A robot's wrist swings its tool through 90° and is stopped at each end by a hydraulic shock absorber. This part carries one absorber on the outside of the wrist's side plate.

- Absorber: body thread M20 x 1.5, locked by a nut 30 mm across flats. Its position must be adjustable along its axis.
- The axis runs parallel to the side plate, 22 mm from its face.
- The stop force is about 2.5 kN, along the axis.
- The side plate is aluminium, 16 mm thick. It can be tapped, and is reached from outside only.
- One stop in each moulding cycle, three shifts.
- One design for both ends of the swing; 240 a year.

The absorber's own thread gives the adjustment, so the holder is a block with an M20 x 1.5 hole through 30 mm of length and the lock nut on its end face. With the axis 22 mm from the side plate, a height of 38 mm supports the nut across its full 30 mm.

Two M8 screws, 43 mm apart, straddle the absorber and go into the side plate. At 15 kN each and a friction of 0.15 they hold 4.5 kN against the 2.5 kN stop. The force also tips the block with 2.5 kN x 22 mm = 55 N m, or 1.8 kN on each screw.

The heads are sunk 13 mm, which leaves 25 mm under them and lets a 40 mm screw use 15 of the plate's 16 mm. The block is 64 mm long, sawn from 6061 bar, then drilled, counterbored and tapped. It is symmetrical, so one part fits either side.

CAD program (FreeCAD, mm):

```python
"""Absorber holder."""

import FreeCAD as App
import Part
from FreeCAD import Vector

X = Vector(1, 0, 0)
Z = Vector(0, 0, 1)


def both(size):
    return -size / 2, size / 2


# M8 screws
CLEARANCE = 9
COUNTERBORE = 15
GRIP = 25

ABSORBER_D = 20
ABSORBER_OUT = 22
HOLDER = (38, 64, 30)
HOLDER_HOLES = both(43)


def block(x, y, z):
    return Part.makeBox(x[1] - x[0], y[1] - y[0], z[1] - z[0], Vector(x[0], y[0], z[0]))


def rounds(d, starts, way, length):
    return [Part.makeCylinder(d / 2, length, at, way) for at in starts]


def make_absorber_holder():
    holder = block((0, HOLDER[0]), both(HOLDER[1]), both(HOLDER[2]))
    seats = [Vector(GRIP, y, 0) for y in HOLDER_HOLES]
    holes = rounds(ABSORBER_D, [Vector(ABSORBER_OUT, 0, -HOLDER[2] / 2)], Z, HOLDER[2])
    holes += rounds(CLEARANCE, seats, -X, GRIP)
    holes += rounds(COUNTERBORE, seats, X, HOLDER[0])
    for hole in holes:
        holder = holder.cut(hole)
    return holder


result = make_absorber_holder()
Part.show(result)
```
